Two sealed ball bearings, 12 x 28 x 8 mm, share one 27.98 mm aluminium bore in a drone motor, with 16 mm between their facing sides. This piece sets that distance through the outer rings alone. The rings' flat faces extend from 24 to 27.4 mm in diameter; everything inside that is seal or turns with the shaft. Rotor thrust and bearing preload press on it with up to about 150 N, and the motor runs warm. It goes in by hand between the two bearings. Each aircraft has four motors, so 400 are needed a year.

The piece is a plain ring, 16 mm long, and its fits matter more than its strength. Outside it measures 27.88 mm, 0.1 mm less than the bore, so it drops in and can't jam askew between the bearings. Inside it measures 24.5 mm, which keeps it off the seals, whose edge is at 24 mm, and well away from the turning inner rings.

That leaves a wall of 1.7 mm. The ring touches the bearings between 24.5 and 27.4 mm, about 118 mm², so 150 N presses with only 1.3 MPa.

I choose 6061-T6 because it grows with the aluminium housing as the motor warms. It is turned and bored from tube in a collet, parted off, and faced to length. Those two end faces must be parallel, or they would tilt the bearings' outer rings. The ring stays uncoated, since it sits between sealed bearings.

CAD program (FreeCAD, mm):

```python
"""Bearing spacer."""

import FreeCAD as App
import Part
from FreeCAD import Vector

BEARING_D = 28
BEARING_W = 8
BEARING_Z = (3, 27)
BEARING_PRESS = 0.02  # aluminium outgrows the outer rings when warm: they go with retaining compound into a base heated to 80 C
BEARING_SEAT_D = BEARING_D - BEARING_PRESS
SPACER_BORE = 24.5
SPACER_D, SPACER_L = BEARING_SEAT_D - 0.1, BEARING_Z[1] - BEARING_Z[0] - BEARING_W

spacer = Part.makeCylinder(SPACER_D / 2, SPACER_L)
spacer = spacer.cut(Part.makeCylinder(SPACER_BORE / 2, SPACER_L + 2, Vector(0, 0, -1)))

result = spacer
Part.show(result)
```
